Main member of the steering handle on a walk-behind truck. Datum: the hinge axis, which runs across the truck; heights go up along the arm.

At the bottom, two ears of 6 mm plate, outer faces 80 apart, carry the hinge and end 42 above it, 36 wide there. Fixed lugs of 32 radius stand between them. At the top, 500 up, an 8 mm plate spine, 73.8 wide, enters by 45; it carries the grips and leans 8° from the arm.

A gas spring of 22 mm lies inside, its upper eye 185 up, on a cross pin held by two round spacers of 13.9. A plastic cover at the foot, 82 × 62 inside at its top with 12 mm corners, takes two M3 screws at the back, 72 up and 32 apart. A control lead also runs inside.

Hands pull with up to 300 N, 745 above the hinge. With the arm lowered against its stop, the grips must also bear a person of 80 kg. Hire trucks get knocked. 200 a year.

The arm must be hollow for the spring and the lead, and stiff both ways. Stock box tube of 80 × 60 × 3 in S235 gives 74 × 54 inside. It needs only sawing, drilling and tapping, while a folded sheet arm would need a long weld. The corners are drawn at 6, which is about what stock tube with this wall has. They would foul the cover's inside corners of 12 by about 1 mm, so the cover's designer is asked for corners of 6 inside and 9 outside, before its mould is cut. The grips' plastic cover starts 1 above the tube, also with corners of 12. Its designer is asked for 6 there, or the tube's sawn corners would stand out by about 3.

The 80 mm side matches the ears, which butt against its side walls. This joint is the weakest section: with ears 36 wide, 300 N × 0.70 m = 210 N m on two strips 36 × 3 gives about 160 MPa. The full tube a little higher has about 14.

With such ears the joint would fail under a person on the lowered grips: 785 N × 0.70 m = 550 N m gives about 420 MPa, and S235 yields at 235. The ears' designer is therefore asked to widen them at the tube from 36 to its full 60 before the arm is made, and they are welded across that whole width. The side walls are flat for 48, and their 6 mm corners lie on the ears' 6 mm plate too. Two strips 60 × 3 then have about 150 MPa, and about 60 under the hands' pull. The model leaves out the ears and the cover.

The tube starts 42 above the hinge, 10 clear of the fixed lugs. Its top is sawn at 8°, so that it meets the leaning spine squarely.

Cross holes of 14 mm take the spacers, in the side walls' middle, where a pull fore and aft stresses them least. The M3 threads are cut straight into the 3 mm back wall.

The part in OpenSCAD (millimetres):

```openscad
// Tiller tube.

$fn = 96;

ARM_W = 80;
ARM_DEEP = 60;
ARM_T = 3;
ARM_R = 6;  // about what stock tube with this wall has
ARM_START = 42;
ARM_END = 500;
SLEEVE_D = 14;
STRUT_TOP = 185;
FOOT_SCREWS = [for (x = [-16, 16]) [x, 72]];
HEAD_LEAN = 8;
eps = 0.1;

module oblong(w, d, r) {
    offset(r = r)
        square([w - 2 * r, d - 2 * r], center = true);
}

difference() {
    translate([0, 0, ARM_START])
        linear_extrude(ARM_END + 10 - ARM_START)
            oblong(ARM_W, ARM_DEEP, ARM_R);

    // bore
    translate([0, 0, ARM_START - eps])
        linear_extrude(ARM_END + 10 - ARM_START + 2 * eps)
            oblong(ARM_W - 2 * ARM_T, ARM_DEEP - 2 * ARM_T, ARM_R - ARM_T);

    // leaning head
    translate([0, 0, ARM_END])
        rotate([-HEAD_LEAN, 0, 0])
            translate([-ARM_W, -ARM_DEEP, 0])
                cube([2 * ARM_W, 2 * ARM_DEEP, 40]);

    // strut sleeve, through both sides
    translate([0, 0, STRUT_TOP])
        rotate([0, 90, 0])
            cylinder(d = SLEEVE_D, h = ARM_W + 2 * eps, center = true);

    // foot screws, through the +y wall only
    for (p = FOOT_SCREWS)
        translate([p[0], 0, p[1]])
            rotate([-90, 0, 0])
                cylinder(d = 3, h = ARM_DEEP / 2 + eps);
}
```
